- 120 a year, for a transfer cart on dry indoor concrete.
- The part joins a bought swivel castor to the underside of a suspension arm.
- Castor below: top plate 140 x 140 x 8 mm, four holes for M10 at ±60 mm both ways from the swivel axis, screws put in from below. The wheels trail 40 mm behind that axis and can swing to any side.
- Arm above: an upright steel plate that covers 120 mm of the castor plate's length. At the rear it is 25 mm thick and centred 2.5 mm beside the swivel axis. At the front it is 20 mm thick and centred 25 mm beside it.
- Load: up to 4.8 kN upward through the wheels.
- The same part should serve front and rear.

The front position sets the thickness. There the arm's near face is 15 mm from the swivel axis, and the wheels can trail another 40 mm away from it. The pad then bends under 4.8 kN x 55 mm = 264 N m. Over the 120 mm that the arm covers, a 10 mm plate has 2,000 mm³, so it sees about 130 MPa. S355 takes that without counting the castor's own plate.

The outline copies the castor plate's 140 mm square, with corners of 6 mm, so the castor is backed right to its edges. It is laser-cut and welded under the arm. The four M10 threads go through the full 10 mm and are cut after welding, so that heat cannot pull them out of place. The wheels push the castor against the pad, so the screws mainly locate it.

The part in FreeCAD (millimetres):

```python
"""Castor pad."""

import FreeCAD as App
import Part
from FreeCAD import Vector

SIDES = (-1, 1)
QUARTERS = [(sx, sy) for sx in SIDES for sy in SIDES]


def four(x, y):
    return [(sx * x, sy * y) for sx, sy in QUARTERS]


CASTOR_PLATE = 140
CASTOR_HOLES = four(60, 60)
PAD_T = 10


def holes(points, diameter):
    """Through holes in the pad."""
    return [Part.makeCylinder(diameter / 2, PAD_T, Vector(x, y, 0)) for x, y in points]


length = CASTOR_PLATE
width = CASTOR_PLATE
points = CASTOR_HOLES
diameter = 10

plate = Part.makeBox(length, width, PAD_T, Vector(-length / 2, -width / 2, 0))
corners = [
    e
    for e in plate.Edges
    if abs(e.CenterOfMass.z - PAD_T / 2) < 1e-6
]
plate = plate.makeFillet(6, corners)
plate = plate.cut(holes(points, diameter))

result = plate
Part.show(result)
```
